A 2.2 kg drone battery, 200 × 90 mm underneath, must sit on its metal tray without rattling or chafing. Design what goes between them.

The tray's floor is 86 mm wide and 205 mm long between its upturned ends. Three openings, each 68 × 52 mm with 6 mm corners, lie on its centreline at −62, 0 and +62 mm from the middle. They must stay open: the crew reaches the electronics through them. Two straps pull the battery down at 60 mm either side of the middle. A landing can reach 3 g. The battery is changed after every flight, at −10 to 40 °C. Annual quantity: 300.

A soft layer under the pack takes up its uneven wrapping and keeps it off the tray's cut edges. Foam sheet 2 mm thick does this and adds little height. It is laser-cut and glued to the tray, so it stays behind when the battery is lifted out.

At 84 × 194 mm it stays 1 mm inside the tray's sides and 5.5 mm short of each upturned end. The three 68 × 52 mm openings are repeated exactly, which keeps the way to the electronics clear. What remains is a frame with 8 mm side strips and 10 mm bars between the openings.

That leaves about 5,700 mm² of foam. The pack presses on it with 2.2 × 9.81 / 5,700 = 0.004 MPa at rest, and 0.011 MPa in a 3 g landing, before strap tension.

The model, in CadQuery:

```python
"""Battery pad."""

import cadquery as cq

BATTERY_PAD = (84, 194, 2)
TRAY_WINDOWS = (-62, 0, 62)
TRAY_WINDOW = (68, 52, 6)


def tray_cutouts(thickness):
    return (
        cq.Workplane("XY")
        .pushPoints([(0, y) for y in TRAY_WINDOWS])
        .rect(*TRAY_WINDOW[:2])
        .extrude(thickness)
        .edges("|Z")
        .fillet(TRAY_WINDOW[2])
    )


result = (
    cq.Workplane("XY")
    .rect(*BATTERY_PAD[:2])
    .extrude(BATTERY_PAD[2])
    .edges("|Z")
    .fillet(6)
    .cut(tray_cutouts(BATTERY_PAD[2]))
)
```
